- A small shelf that carries a drone's flight controller on four rubber dampers, away from rotor vibration.
- Datum: the controller's centre.
- Controller: 44 x 68 mm, 40 g, stuck down with adhesive tape.
- Dampers: at x = ±66, y = ±38 mm. Each has a neck 7 mm across with a groove 1.5 mm wide for the shelf.
- Standoffs 6.4 mm across rise at x = ±72, y = ±50 mm, and the shelf must never touch them as it shakes.
- At 3 g the controller presses with about 1.2 N.
- Under a cover that is open to the air at its rim, so damp at times.
- 500 a year.

The load is tiny, so the dampers and the standoffs shape this part. The damper's groove calls for 1.5 mm sheet, and 6061-T6 is stiff enough at that thickness. Laser cutting needs no tool at 500 a year.

The middle is 44 x 68 mm, the controller's own footprint. Four arms reach out to 7 mm holes that snap over the damper necks. The arm ends are rounded to 5 mm, which leaves almost 3 mm to the standoffs at rest, as room for the shelf to shake in. Whether that is enough depends on how soft the dampers are, and is still to be tried: shelf and controller weigh about 60 g, so pushed toward a standoff with 1.8 N, their load at 3 g, the shelf must stay clear.

A 26 x 46 mm window takes out metal that carries nothing. It leaves a rim 9 mm wide at the sides and 11 mm at the ends for the tape.

The part in build123d (millimetres):

```python
"""Damped plate. The origin is on its underside, straight below the controller's centre."""

from build123d import *

THIN = 1.5
DAMPERS = [(sx * 66, sy * 38) for sx in (1, -1) for sy in (1, -1)]
DAMPER_HOLE = 7
FC = (44, 68, 15)


def rounded(points, radius):
    with BuildSketch() as outline:
        Polygon(*points, align=None)
        fillet(outline.vertices(), radius)
    return outline.sketch


x, y = DAMPERS[0]
quarter = ((FC[0] / 2, 16), (x + 7, y - 6), (x + 7, y + 8), (FC[0] / 2, FC[1] / 2))
half = quarter + tuple((-u, v) for u, v in reversed(quarter))
with BuildPart() as plate:
    with BuildSketch():
        add(rounded(half + tuple((-u, -v) for u, v in half), 5))
        RectangleRounded(26, 46, 8, mode=Mode.SUBTRACT)
        with Locations(*DAMPERS):
            Circle(DAMPER_HOLE / 2, mode=Mode.SUBTRACT)
    extrude(amount=THIN)

result = plate.part
```
